This is the floor of a ventilated transformer cabinet, and all the cooling air enters through it: at least 0.07 m², with no gap over 12 mm wide. Measure from the middle of its underside, front negative. It lies on two feet centred at x = ±322, with M8 bolts at y = ±208. M12 hold-down bolts at y = ±165 pass through it, under rubber pads that carry the 300 kg core unit.

The side panels' inner faces stand at x = ±353 and their flanges reach in to ±320; the front and rear covers seat at y = ±266. M6 screws come from outside at y = ±113 and ±195, 35 high, and through each cover at x = 0, 20 high. Nobody can hold a nut inside. Rails fill the room up to x = ±342 from 12 mm up. An earth bar, 138 x 25, lies at x = -102, y = -246, on M8 studs at x = -102, -74 and -46. We need 300 a year, for dry indoor use.

The pan has to breathe, locate four walls and pass the core's weight straight down. I fold it as a tray from 2 mm DC01 steel with 52 mm edges. The pads stand right over the feet, so the sheet there is only squeezed.

Slots of 50 x 10 keep fingers out. Nine columns of 19 give 171 × 478 mm² = 0.082 m². One punch makes them all, which suits a turret press. The front row ends at y = -213, so the earth bar lies on whole sheet.

The side edges stand at x = ±353, against the panels, and are 516 long so that they end short of the panels' corner bends. The front and rear edges stop at x = ±319, 1 mm from the panels' flanges. Holes of 8.7 take M6 clinch nuts, since the screws are driven from outside. Powder coat covers the tray, with the earth points masked.

The part in CadQuery (millimetres):

```python
"""Floor pan. Tray with the air inlet; its sills lie between the side panels' flanges."""

import cadquery as cq

SIDES = (-1, 1)
CLEAR = {4: 4.5, 6: 6.6, 8: 9, 10: 11, 12: 13.5}
CLINCH_HOLE = 8.7
WIDTH = 710
DEPTH = 535
WALL_T, COVER_T = 2, 1.5
FACE_Y = DEPTH / 2 - COVER_T  # the plane on which the covers seat
FLANGE_GAP = 1
FOOT_H = 94
FOOT_X = 322
FOOT_BOLT_YS = (-208, 208)
PAN_H, PAN_SIDE_L = 52, 516
INLET_SLOT, INLET_PITCH, INLET_COUNT, INLET_Y = (50, 10), (62, 24), (9, 19), 8
SIDE_FLANGE = 35
SIDE_SCREW_YS, SIDE_SCREW_Z = (-195, -113, 113, 195), 129
SILL_SCREW_Z = 114
PAD_Y = 165
EARTH_BAR_X = -102
EARTH_BAR_Y = -246
EARTH_PITCH = 28
EARTH_LUGS = ("supply", "load")
EARTH_STUDS = ("star", "frame", "electrode")
EARTH_XS = {name: (k - 2) * EARTH_PITCH for k, name in enumerate(EARTH_LUGS + EARTH_STUDS)}  # from the bar's middle


def channel(plane, outside, length):
    """Sheet bent up at both sides, outside from the middle; the inside radius is the sheet's thickness."""
    inside = outside - WALL_T
    bend = 2 * WALL_T
    flat = outside - bend
    return (
        cq.Workplane(plane)
        .moveTo(-outside, PAN_H)
        .lineTo(-outside, bend)
        .tangentArcPoint((-flat, 0), relative=False)
        .lineTo(flat, 0)
        .tangentArcPoint((outside, bend), relative=False)
        .lineTo(outside, PAN_H)
        .lineTo(inside, PAN_H)
        .lineTo(inside, bend)
        .tangentArcPoint((flat, WALL_T), relative=False)
        .lineTo(-flat, WALL_T)
        .tangentArcPoint((-inside, bend), relative=False)
        .lineTo(-inside, PAN_H)
        .close()
        .extrude(length / 2, both=True)
    )


half = WIDTH / 2 - WALL_T
sill = WIDTH / 2 - SIDE_FLANGE - FLANGE_GAP
pan = channel("XZ", half, PAN_SIDE_L).union(channel("YZ", FACE_Y, 2 * sill))

# air inlet
pan = (
    pan.copyWorkplane(cq.Workplane("XY", origin=(0, INLET_Y, 0)))
    .rarray(*INLET_PITCH, *INLET_COUNT)
    .slot2D(*INLET_SLOT)
    .cutBlind(WALL_T)
)

# pads, foot bolts and earth studs
pan = (
    pan.copyWorkplane(cq.Workplane("XY"))
    .rarray(2 * FOOT_X, 2 * PAD_Y, 2, 2)
    .circle(CLEAR[12] / 2)
    .cutBlind(WALL_T)
    .copyWorkplane(cq.Workplane("XY"))
    .pushPoints(
        [(s * FOOT_X, y) for s in SIDES for y in FOOT_BOLT_YS]
        + [(EARTH_BAR_X + EARTH_XS[name], EARTH_BAR_Y) for name in EARTH_STUDS]
    )
    .circle(CLEAR[8] / 2)
    .cutBlind(WALL_T)
)

# clinch holes in the sides and sills
pan = (
    pan.copyWorkplane(cq.Workplane("YZ"))
    .pushPoints([(y, SIDE_SCREW_Z - FOOT_H) for y in SIDE_SCREW_YS])
    .circle(CLINCH_HOLE / 2)
    .cutThruAll()
    .copyWorkplane(cq.Workplane("XZ"))
    .pushPoints([(0, SILL_SCREW_Z - FOOT_H)])
    .circle(CLINCH_HOLE / 2)
    .cutThruAll()
)

result = pan
```
